A vacuum chamber's lid and flange follow ISO-K 160. Between them we need the ring that centres the lid, carries the O-ring and sets its squeeze.

All diameters share the chamber's axis. The flange below has a 153 mm bore. The lid above has a recess of the same diameter, 4.5 mm deep. The O-ring is 158 mm inside with a 5.3 mm cord, and should be squeezed by 20 to 28%, however hard the lid is pressed. It must stay on the ring when the lid is lifted. An exhaust filter hangs from the lid and reaches out to 70 mm from the axis; it has to pass through the ring without touching.

Vacuum and clamps together press with up to 10 kN. The ring meets powder and metal-organic vapour, in gas that enters the chamber at up to 180 °C, and is washed in solvent. One per reactor, 20 a year.

The squeeze must not depend on the user's hand, so metal stops the lid. A web 3.9 mm thick lies between the two faces and leaves the 5.3 mm cord 26% of squeeze. It reaches out to 159.2 mm, so it bears on π/4 × (159.2² - 153²) = 1,520 mm². Even the full 10 kN give only 6.6 MPa there.

Lips of 152.7 mm diameter stand 2 mm up and down from the web. They enter the lid's recess and the flange's bore with 0.15 mm play a side and centre the lid; their edges are broken by 0.3 mm.

The web's rim is hollowed to the cord's own radius, 0.6 mm deep, which keeps the O-ring in place when the lid is off.

The 148 mm bore passes the filter with 4 mm to spare. Vapour and solvent call for 316L. The ring is turned from tube and parted off.

CAD program (build123d, mm):

```python
"""Lid ring."""

from build123d import *

LIP_EDGE = 0.3
WEB = 3.9
LIP = 2
WEB_RIM = 0.6
ISO_LIP, ISO_RING_BORE = 152.7, 148
ISO_SEAL = 158
ISO_CORD = 5.3
lip = ISO_LIP
bore = ISO_RING_BORE
seal = ISO_SEAL
cord = ISO_CORD

with BuildPart() as ring:
    Cylinder(lip / 2, WEB + 2 * LIP)
    chamfer(ring.edges().filter_by(GeomType.CIRCLE), LIP_EDGE)
    Cylinder(seal / 2 + WEB_RIM, WEB)
    Torus((seal + cord) / 2, cord / 2, mode=Mode.SUBTRACT)
    Hole(bore / 2)

result = ring.part
```
